The hub joins two folding propeller blades to a drone's motor. Heights count from the motor's seat, positions from the shaft.

Motor: a 10 mm shaft end that stands 3 mm up, and four M3 threads on a 31 mm circle, at 45° to the line of the blades.

Blades: each turns on a steel spacer, 12 mm across and 12 mm long, that an upright M5 bolt 31 mm from the shaft clamps between hub and top plate. The blade's root is 32.8 mm across; with washers and spring it fills a 12 mm slot, under a 3 mm top plate that the M3 and M5 screws also hold. The root's flanks lie 17 mm either side of the pivot, and the hub must stop the blade there at 90° each way.

Loads: 2.5 kN outward per blade at 5,400 rpm, 150 N of lift in all, 5.35 N m of torque.

It runs outdoors in spray mist. The need is 8,000 a year, all closely alike for balance.

Balance and a true seat matter most here, so the hub is milled from 6061-T6 flat bar in two set-ups, then tumbled and anodised.

A 28 mm wide block stays standing in the middle. Its faces lie 17 mm from each pivot, so the blades' flanks come to rest on them at 90°, while the round roots clear them by 0.6 mm in flight. Either side is cut down to a base 7.5 mm thick. With a total height of 19.5 mm that leaves the 12 mm slot.

The top plate takes about half of each blade's pull. The base carries the other 1.25 kN past the bolt hole on (23 - 5) x 7.5 = 135 mm², about 9 MPa. The 7.5 mm also gives the M5 bolt its thread.

The 10 mm bore centres the hub on the shaft and has a 0.4 mm chamfer to start it. The outline narrows toward the ends, where less metal is needed.

CAD program (CadQuery, mm):

```python
"""Propeller hub."""

import math
import cadquery as cq

CLEAR = {3: 3.4, 4: 4.5}  # clearance holes for M3 and M4
ARM_ANGLES = (45, 135, 225, 315)
SHAFT_D = 10
HUB_SCREWS = [(15.5 * math.cos(math.radians(a)), 15.5 * math.sin(math.radians(a))) for a in ARM_ANGLES]
BLADE_PIVOT = 31
HUB_BASE = 7.5
HUB_BLOCK = 14
HUB_H = 19.5
WASHER_D = 20
HUB_END = BLADE_PIVOT + WASHER_D / 2
HUB_OUTLINE, HUB_CORNER = [(HUB_END, -9), (HUB_END, 9), (14, 16), (-14, 16), (-HUB_END, 9), (-HUB_END, -9), (-14, -16), (14, -16)], 10

# the block between the blades stops them when folded
blade_space = (
    cq.Workplane("XY", origin=(0, 0, HUB_BASE))
    .pushPoints([(2 * HUB_BLOCK, 0), (-2 * HUB_BLOCK, 0)])
    .rect(2 * HUB_BLOCK, 40)
    .extrude(HUB_H - HUB_BASE)
)

hub = (
    cq.Workplane("XY")
    .polyline(HUB_OUTLINE)
    .close()
    .extrude(HUB_H)
    .edges("|Z")
    .fillet(HUB_CORNER)
    .cut(blade_space)
)
hub = hub.pushPoints(HUB_SCREWS).circle(CLEAR[3] / 2).cutThruAll()
hub = hub.pushPoints([(BLADE_PIVOT, 0), (-BLADE_PIVOT, 0)]).circle(5 / 2).cutThruAll()

shaft = (
    cq.Workplane("XZ")
    .polyline([(0, 0), (SHAFT_D / 2 + 0.4, 0), (SHAFT_D / 2, 0.4), (SHAFT_D / 2, HUB_H), (0, HUB_H)])
    .close()
    .revolve(360, (0, 0, 0), (0, 1, 0))
)
hub = hub.cut(shaft)

result = hub
```
